This frame carries a SCARA robot's elbow drive, two belt-drive motors and its vertical 20 mm shaft, 225 mm from the elbow; x runs from the elbow and heights from the face on which the drive's flange bears. The drive enters from below, 95 mm across at the flange and 78 above it, with twelve M3 screws on an 84 mm circle; the shaft's spline nut, body 56 mm and flange 72 with six M4 screws on 64, drops onto a face at -9, and a 33 mm bumper sits at -80. Motor plates bolt down at +45, at x = 49, 75, 93 and 135, y = ±41, beside a nut mount of 48.5 mm radius, and the 25 mm foot of an intermediate pulley's pin slides 4 mm at x = 165, height +2. A seal runs on a face at -16, an M8 stop bolt passes 68 mm from the elbow, the payload is 5 kg, peak elbow torque is 56 N m, and 400 are made yearly. The stop bolt's 13 mm head, from -25.5 to -17.5, halts an overrun at teaching speed just past 145° either way, against 6 mm pads glued to the frame; from full speed the drive brakes the arm. The spline nut's pulley is 78 mm across, the intermediate one 70 with its belt. The nut mount has four M4 screws at ±45° and ±115° from x and two 4 mm dowels at ±80°, all 43.5 mm from the shaft; another 4 mm dowel clocks the drive, 43 mm from the elbow at -15°. From below, two M3 screws at x = 109, y = ±54.5 hold the cover, and the user's brackets take M4 screws at x = 135 and 172, y = ±40, on faces at -3. An M4 earth screw goes into the deck at x = 20, y = 58.

Belt centres and a true vertical shaft depend on how the seats lie to each other, so one casting holds them all and they are machined in it. A356 in sand suits 400 a year and keeps the swinging mass low.

The frame is a trough with walls of about 5 mm under a 12 mm deck. The deck gives the M4 screws long threads, and its 72 mm opening lets pulleys and belts hang through while leaving metal at the bolts, 41 mm out. Round the shaft it is bored to 79 mm for the large pulley.

The nose is part of the casting. It encloses the spline nut and narrows to a 41 mm neck that holds the bumper. A skirt 107 mm across gives the seal its face. Two lugs below meet the stop bolt and are cast with 1.2° of draft. The pin's foot has a milled seat and a slot, so its belt can be tensioned.

The part in build123d (millimetres):

```python
"""Outer arm. x runs from the elbow, but z from the robot's floor: the face for the drive's flange, the brief's zero, lies at z = 385."""

import functools
import math
from collections import namedtuple
from build123d import *

OUTER_LENGTH = 225
UP = (Align.CENTER, Align.CENTER, Align.MIN)
DOWN = (Align.CENTER, Align.CENTER, Align.MAX)
PITCH = {2.5: 0.45, 3: 0.5, 4: 0.7, 5: 0.8, 6: 1, 8: 1.25, 10: 1, 12: 1.5}  # M10 and M12 are fine threads
CLEAR = {2.5: 2.9, 3: 3.4, 4: 4.5, 5: 5.5, 6: 6.6, 8: 9}
LEAD_IN = 0.5
DOWEL_D, DOWEL_TIGHT, DOWEL_FREE = 4, 0.01, 0.02  # a dowel's hole is reamed so much under size where it is pressed in, and so much over where it slides
DRILL_POINT = 118
ABOVE = (0, 0, 1)
BELOW = (0, 0, -1)
FORE = (1, 0, 0)
CAST_DRAFT = 1.2
NOSE_X, REAR_X = 228, 14
FRAME_BOTTOM, SEAM, FRAME_WALL, FRAME_EDGE = 383, 424, 5, 4
FRAME_LEVELS = [(FRAME_BOTTOM, 49, 65), (402, 53, 69), (SEAM, 55, 71)]
NOSE = [(44.5, 388), (43, 370), (39, 349), (32.5, 328)]  # radius, height
NECK_R, NECK_TOP, NECK_BOTTOM = 20.5, 316, 305
SKIRT_R, SKIRT_BOTTOM = 54, 369


def ring_of(diameter, count, start=0, at=(0, 0)):
    """Points on a bolt circle."""
    turns = [math.radians(start + 360 * k / count) for k in range(count)]
    return [(at[0] + diameter / 2 * math.cos(t), at[1] + diameter / 2 * math.sin(t)) for t in turns]


def polar(radius, angle, at=(0, 0)):
    return ring_of(2 * radius, 1, angle, at)[0]


def level(points, z):
    return [(x, y, z) for x, y in points]


def section(points):
    """Half the section of a round piece, from (radius, height) corners."""
    with BuildSketch(Plane.XZ) as half:
        Polygon(*points, align=None)
    return half.sketch


Holes = namedtuple("Holes", "name at along d depth end thread length reamed sink", defaults=("through", 0, 0, False, 0))


def tapped(name, at, along, thread, length, through=False):
    depth = length if through else length + 3 * PITCH[thread]
    return Holes(name, at, along, round(thread - PITCH[thread] + 0.01, 1), depth, "through" if through else "point", thread, length)


def dowelled(name, at, along, depth, pressed, through=True):
    return Holes(name, at, along, DOWEL_D - DOWEL_TIGHT if pressed else DOWEL_D + DOWEL_FREE, depth, "through" if through else "point", reamed=True)


def drill(*rows):
    """Cuts rows of holes from the piece that is being built."""
    for row in rows:
        r = row.d / 2
        mouth = [(row.thread / 2, 0), (row.thread / 2, row.length), (r, row.length)] if row.thread else [(r, 0)]
        if row.sink:
            mouth = [(row.sink / 2, 0), (r, row.sink / 2 - r)]
        tip = r / math.tan(math.radians(DRILL_POINT / 2)) if row.end == "point" else 0
        wall = mouth[:-1] if row.thread and row.length == row.depth else mouth + [(r, row.depth)]
        tool = Solid.revolve(section([(0, 0), *wall, (0, row.depth + tip)]).face(), 360, Axis.Z)
        with Locations(*[Plane(point, z_dir=row.along).location for point in row.at]):
            add(tool, mode=Mode.SUBTRACT)


def rod(diameter, low, high, at=((0, 0),), mode=Mode.ADD):
    """Upright cylinders between two heights, added to the piece that is being built or cut from it."""
    with Locations(*level(at, low)):
        Cylinder(diameter / 2, high - low, align=UP, mode=mode)


def both_sides(points):
    return [(x, side * y) for x, y in points for side in (1, -1)]


def turned_over(points):
    return [(x, -y) for x, y in points]


class Drive(namedtuple("Drive", "size flange_d flange_t circle screw body depth face_z length bore shaft face_d face_circle face_screws input_d input_circle "
                                "stator_d stack coil gap_d rotor_bore bearing_bore bearing_d tube_d tube_top face_ring lead_angle clip_z")):
    input_z = property(lambda d: d.face_z + 1 - d.length)
    stack_z = property(lambda d: d.input_z - 4 - d.stack)
    floor_z = property(lambda d: d.stack_z - 11)
    bearing_z = property(lambda d: d.floor_z - 2 - MOTOR_BEARING)
    cover_z = property(lambda d: d.bearing_z - ENCODER_COVER)
    housing_d = property(lambda d: d.body + 4)
    pocket_d = property(lambda d: d.body - 12)
    rim_circle = property(lambda d: d.body - 4)
    track_r = property(lambda d: d.bearing_bore / 2 + ENCODER_RING[0] / 2)
    head_z = property(lambda d: d.flange_t - d.screw - 0.5)
    boss_d = property(lambda d: d.tube_d + 2 * TUBE_BOSS[0])
    lead_at = property(lambda d: polar(d.pocket_d / 2 - 1, d.lead_angle))
    flange_dowel = property(lambda d: polar(d.circle / 2 + 1, 180 / FLANGE_SCREWS))
    face_dowel = property(lambda d: polar(d.face_circle / 2, 180 / d.face_screws))


ELBOW = Drive(20, 95, 8, 84, 3, 74, 25.5, 19, 51.5, 21, 26, 62, 46, 8, 34, 27.5, 70, 10, 5, 51, 40, 40, 52, 20, 29, 54, 65, 43)
ELBOW_SEAT = 379
FLANGE_SCREWS = 12
HOUSING_FLANGE = 6
MOTOR_BEARING = 7
ENCODER_RING = (3.5, 5)
ENCODER_COVER = 13.5
DOWEL_SUNK = 7
TUBE_BOSS = (3, 8)
LUG, LUG_BOTTOM = [(57, 8), (67, 8), (67, 24.5), (52, 24.5)], 360
DECK, DECK_T, DECK_INSET, DECK_MOUTH, DECK_BOLTS = 430, 12, 4, 72, 41
ELBOW_BOSS = (100, 397)
NOSE_ROOM, PULLEY_ROOM = [(38.5, 375), (38.5, 400)], (79, 386)
NOSE_HOLLOW = [(12, NECK_BOTTOM), (12, 319), (23, 322.5), (27, 328), (33, 346), (33, 358), (28, 363)]
BUMPER_SEAT = (33, 6)
COVER_SCREWS = both_sides([(109, 54.5)])
PLATE_STEEL = 4
SLOT_PLAY = 4
Nut = namedtuple("Nut", "body low flange_d flange_z circle pilot ends pulley_circle thread")
SPLINE_NUT = Nut(56, 340, 72, 376, 64, 43.5, (326, 389), 36, 5)
MOUNT_SCREWS, MOUNT_DOWELS = both_sides([polar(43.5, 45), polar(43.5, 115)]), both_sides([polar(43.5, 80)])


class Tooth(namedtuple("Tooth", "name pitch back land high depth root crown")):
    """high: the belt's tooth. depth, root, crown: the pulley's groove and its two radii.
    The grooves are cut without backlash: their root is the arc of the tooth's flanks, and only its tip runs clear."""

    @property
    def flank(self):
        """Points of a tooth from its tip to its widest place: along the belt, and deep."""
        centre = self.depth - self.root
        tip = math.degrees(math.asin((self.high - centre) / self.root))
        return [polar(self.root, tip * k / 3, (0, centre)) for k in (3, 2, 1, 0)]

    def pitch_r(self, teeth):
        return teeth * self.pitch / (2 * math.pi)

    def tip_d(self, teeth):
        return round(2 * (self.pitch_r(teeth) - self.land), 2)


FINE, COARSE = Tooth("3GT", 3, 0.8, 0.38, 1.14, 1.22, 0.95, 0.25), Tooth("5GT", 5, 0.95, 0.57, 1.93, 2.05, 1.6, 0.5)


class Stage(namedtuple("Stage", "form small large teeth wide z")):
    """A belt from a small pulley to a large one further along x."""

    length = property(lambda s: s.teeth * s.form.pitch)
    radii = property(lambda s: (s.form.pitch_r(s.small), s.form.pitch_r(s.large)))

    @property
    def centres(self):
        (r1, r2), span = self.radii, self.length / 2
        for _ in range(30):
            a = math.asin((r2 - r1) / span)
            span = (self.length - r1 * (math.pi - 2 * a) - r2 * (math.pi + 2 * a)) / (2 * math.cos(a))
        return span

    lean = property(lambda s: math.asin((s.radii[1] - s.radii[0]) / s.centres))
    run = property(lambda s: s.centres * math.cos(s.lean))
    pinion = property(lambda s: (s.form, s.small, 90 + math.degrees(s.lean)))  # form, teeth, angle of a groove
    wheel = property(lambda s: (s.form, s.large, 90 + math.degrees(s.lean + s.run / s.radii[1])))


LIFT_STAGE, FIRST_STAGE, SECOND_STAGE = Stage(COARSE, 24, 36, 75, 9, 424.5), Stage(FINE, 18, 72, 116, 9, 412), Stage(COARSE, 18, 48, 59, 15, 398)
LIFT_X, COUNTER_X = OUTER_LENGTH - LIFT_STAGE.centres, OUTER_LENGTH - SECOND_STAGE.centres
ROLL_X = COUNTER_X - FIRST_STAGE.centres
Key = namedtuple("Key", "wide long sunk shaft z")  # DIN 6885 A, as wide as the motors' makers cut their shafts; sunk: into its shaft
Servo = namedtuple("Servo", "side length pilot circle holes screw key reach flange plugs way plate bolts z")
PLATE_TOP = DECK + PLATE_STEEL
LIFT_SERVO = Servo(60, 102, 50, 70, 4, 5, Key(5, 16, 3, 14, -20), 30, 8, (52, 88), 1, (-30, 32), (-20, 22), PLATE_TOP)
ROLL_SERVO = Servo(40, 101, 30, 46, 2, 4, Key(3, 10, 1.8, 8, -13), 25, 6, (52, 88), -1, (-20, 20), (-13, 13), 425)
PIN_SEAT = (42, 387)
PIN_BOSS = (24, 380)
BRACKET_T = 3
BRACKET_Z = 379
BRACKET_SCREWS = [(135, 40), (172, 40)]
SIDE_CAP, SIDE_HOLE = Plane((150, -58.7, 400), z_dir=(0.075, -1, -0.165), x_dir=(0, -0.165, 1)), 10  # a gauge goes in here to try the roll belts' tension


def plan(z, nose, rear):
    """The outline of the outer arm at one level: two arcs and their tangents."""
    square_on = 90 - math.degrees(math.asin((rear - nose) / (NOSE_X - REAR_X)))
    back, front = (level(both_sides([polar(r, square_on, (x, 0))]), z) for r, x in ((rear, REAR_X), (nose, NOSE_X)))
    return Face(Wire([Edge.make_line(back[1], front[1]), Edge.make_three_point_arc(front[1], (NOSE_X + nose, 0, z), front[0]),
                      Edge.make_line(front[0], back[0]), Edge.make_three_point_arc(back[0], (REAR_X - rear, 0, z), back[1])]))


@functools.cache
def frame_skin():
    with BuildPart() as nose:
        with BuildSketch(Plane.XZ):
            with BuildLine():
                Spline(*NOSE)
                RadiusArc(NOSE[-1], (NECK_R + 5, NECK_TOP + 3.5), 16)
                Polyline((NECK_R + 5, NECK_TOP + 3.5), (NECK_R, NECK_TOP), (NECK_R - 0.3, NECK_BOTTOM + 1), (NECK_R - 1.3, NECK_BOTTOM), (0, NECK_BOTTOM), (0, NOSE[0][1]), NOSE[0])
            make_face()
        revolve()
    with BuildPart() as frame:
        loft([plan(*row) for row in FRAME_LEVELS])
        fillet(frame.edges().group_by(Axis.Z)[0], FRAME_EDGE)
        with Locations((OUTER_LENGTH, 0, 0)):
            add(nose.part)
        with Locations((0, 0, SKIRT_BOTTOM)):
            Cone(SKIRT_R - 0.4, SKIRT_R + 0.25, FRAME_LEVELS[1][0] - SKIRT_BOTTOM, align=UP)
    return frame.part


SHAFT_AXIS = (OUTER_LENGTH, 0)
ELBOW_FLOOR, ELBOW_RECESS, FRAME_FLOOR = ELBOW_SEAT + HOUSING_FLANGE, ELBOW.flange_d + 1, FRAME_BOTTOM + FRAME_WALL
BRACKET_PAD, BRACKET_FACE = (56, 16), BRACKET_Z + BRACKET_T
COVER_SCREW_Z = DECK - 10


def at_shaft(points):
    return [(OUTER_LENGTH + x, y) for x, y in points]


def deck_bolts(x, offsets):
    return both_sides([(round(x) + dx, DECK_BOLTS) for dx in offsets])


LIFT_BOLTS, ROLL_BOLTS, PIN_AT = deck_bolts(LIFT_X, LIFT_SERVO.bolts), deck_bolts(ROLL_X, ROLL_SERVO.bolts), (COUNTER_X, 0)
PADS = both_sides([(sum(x for x, y in BRACKET_SCREWS) / 2, BRACKET_SCREWS[0][1])])
EARTH_ARM = (20, 58)
FRAME_HOLES = {
    "top": [tapped("plates and nut mount", level(LIFT_BOLTS + ROLL_BOLTS + at_shaft(MOUNT_SCREWS) + [EARTH_ARM], DECK), BELOW, 4, DECK_T, True),
            dowelled("nut mount dowels", level(at_shaft(MOUNT_DOWELS), DECK), BELOW, DECK_T, True),
            tapped("spline nut", level(ring_of(SPLINE_NUT.circle, 6, 30, SHAFT_AXIS), SPLINE_NUT.flange_z), BELOW, 4, 7.5)],
    "under": [dowelled("drive's dowel", level(turned_over([ELBOW.flange_dowel]), ELBOW_FLOOR), ABOVE, DOWEL_SUNK + 1, True, False),
              tapped("reducer", level(ring_of(ELBOW.circle, FLANGE_SCREWS), ELBOW_FLOOR), ABOVE, 3, 7),
              tapped("pads for the user's brackets", level(both_sides(BRACKET_SCREWS), BRACKET_FACE), ABOVE, 4, 9, True),
              Holes("heads of the cover screws", level(COVER_SCREWS, FRAME_BOTTOM), ABOVE, 6.5, COVER_SCREW_Z - FRAME_BOTTOM, "flat"),
              Holes("cover screws", level(COVER_SCREWS, COVER_SCREW_Z), ABOVE, CLEAR[3], DECK - COVER_SCREW_Z)],
    # A setting gauge is screwed to the neck and to a collar clamped on the shaft below it, and so gives the shaft's turn and lift their zero
    "jig": [tapped("setting gauge", [(OUTER_LENGTH - NECK_R, 0, NECK_TOP - 2.5)], FORE, 4, NECK_R - NOSE_HOLLOW[0][0] + 0.5, True),
            Holes("side cap", [tuple(SIDE_CAP.origin)], tuple(-SIDE_CAP.z_dir), SIDE_HOLE, FRAME_WALL + 2)],
}


@functools.cache
def frame_outside(stock=0):
    """The skin with its deck, lugs and pads."""
    _, nose, rear = FRAME_LEVELS[-1]
    with BuildPart() as frame:
        add(frame_skin())
        extrude(plan(SEAM, nose - DECK_INSET, rear - DECK_INSET), amount=DECK - SEAM, dir=ABOVE)
        with BuildSketch(Plane.XY.offset(LUG_BOTTOM)):
            Polygon(*LUG, align=None)
            mirror(about=Plane.XZ)
        extrude(amount=FRAME_BOTTOM + 1 - LUG_BOTTOM, taper=-CAST_DRAFT)
        with BuildSketch(Plane.XY.offset(SKIRT_BOTTOM)):  # webs to the skirt
            with Locations(*both_sides([(LUG[3][0] + 1, (LUG[0][1] + LUG[3][1]) / 2)])):
                Rectangle(14, LUG[3][1] - LUG[0][1] - 1)
        extrude(amount=FRAME_BOTTOM + 1 - SKIRT_BOTTOM, taper=-CAST_DRAFT)
        with BuildSketch(Plane.XY.offset(BRACKET_FACE - stock)):
            with Locations(*PADS):
                SlotOverall(*BRACKET_PAD)
        extrude(amount=3 + stock, taper=-5)
        with BuildSketch(Plane.XY.offset(PIN_BOSS[1] - stock)):
            with Locations(PIN_AT):
                Circle(PIN_BOSS[0] / 2)
        extrude(amount=FRAME_BOTTOM + 1 - PIN_BOSS[1] + stock, taper=-5)
    return frame.part


@functools.cache
def frame_room(stock=0, prints=0):
    """What the core leaves free, less the stock on the seats"""
    seat = SPLINE_NUT.flange_z + stock
    (_, nose, rear), middle, (_, wide_nose, wide_rear) = FRAME_LEVELS
    with BuildPart() as room:
        loft([plan(FRAME_FLOOR, nose - FRAME_WALL + 1, rear - FRAME_WALL + 1), plan(middle[0], middle[1] - FRAME_WALL, middle[2] - FRAME_WALL),
              plan(DECK - DECK_T, wide_nose - FRAME_WALL - 0.5, wide_rear - FRAME_WALL - 0.5)])
        fillet(room.edges().group_by(Axis.Z)[0] + room.edges().group_by(Axis.Z)[-1], 2.5)
        rod(ELBOW_BOSS[0], FRAME_BOTTOM, ELBOW_BOSS[1], mode=Mode.SUBTRACT)
        rod(14, FRAME_BOTTOM, DECK, COVER_SCREWS, Mode.SUBTRACT)
        rod(12, FRAME_BOTTOM, BRACKET_FACE + 9, both_sides(BRACKET_SCREWS), Mode.SUBTRACT)
        if stock:
            rod(PIN_SEAT[0] - 1, FRAME_BOTTOM, PIN_SEAT[1] + stock, [PIN_AT], Mode.SUBTRACT)
        with BuildSketch(Plane.XY.offset(DECK - DECK_T - 1)):  # the opening in the deck
            with Locations((OUTER_LENGTH / 2, 0)):
                Rectangle(OUTER_LENGTH, DECK_MOUTH)
            with Locations((6, 0)):
                Circle(52)
            with Locations(SHAFT_AXIS):
                Circle(PULLEY_ROOM[0] / 2 - 2)
        extrude(amount=DECK_T + 1 + prints)
        (neck, _), (_, neck_top), *belly, (pilot, pilot_z) = NOSE_HOLLOW
        land = SPLINE_NUT.flange_d / 2 + 0.5
        nose_room = section([(0, NECK_BOTTOM - prints), (neck - stock, NECK_BOTTOM - prints), (neck - stock, neck_top - stock / 2), *belly, (pilot - stock, pilot_z + stock), (pilot - stock, seat),
                             (land, seat), (land, NOSE_ROOM[0][1]), *NOSE_ROOM, (0, NOSE_ROOM[1][1])])
        revolve(Pos(*SHAFT_AXIS) * nose_room, Axis((*SHAFT_AXIS, 0), ABOVE))
        rod(ELBOW_RECESS - 2 * stock, SKIRT_BOTTOM - prints, ELBOW_FLOOR - stock)
        rod(ELBOW.housing_d - 2 * stock, ELBOW_FLOOR - stock, ELBOW_BOSS[1] + 1)
    return room.part


with BuildPart() as frame:
    add(frame_outside())
    add(frame_room(), mode=Mode.SUBTRACT)
    rod(BUMPER_SEAT[0], NECK_BOTTOM, NECK_BOTTOM + BUMPER_SEAT[1], [SHAFT_AXIS], Mode.SUBTRACT)
    with Locations((0, 0, ELBOW_FLOOR)):
        Cone(ELBOW.housing_d / 2 + LEAD_IN, ELBOW.housing_d / 2, LEAD_IN, align=UP, mode=Mode.SUBTRACT)
    with Locations((*SHAFT_AXIS, SPLINE_NUT.flange_z)):
        Cone(SPLINE_NUT.body / 2, SPLINE_NUT.body / 2 + LEAD_IN, LEAD_IN, align=DOWN, mode=Mode.SUBTRACT)
    rod(*PULLEY_ROOM, DECK, [SHAFT_AXIS], Mode.SUBTRACT)
    rod(*PIN_SEAT, FRAME_FLOOR + 1, [PIN_AT], Mode.SUBTRACT)
    with BuildSketch(Plane.XY.offset(PIN_BOSS[1])):  # the pin slides to tension the second roll belt
        with Locations(PIN_AT):
            SlotCenterToCenter(SLOT_PLAY, CLEAR[6])
    extrude(amount=PIN_SEAT[1] - PIN_BOSS[1], mode=Mode.SUBTRACT)
    drill(*[row for rows in FRAME_HOLES.values() for row in rows])

result = frame.part
```
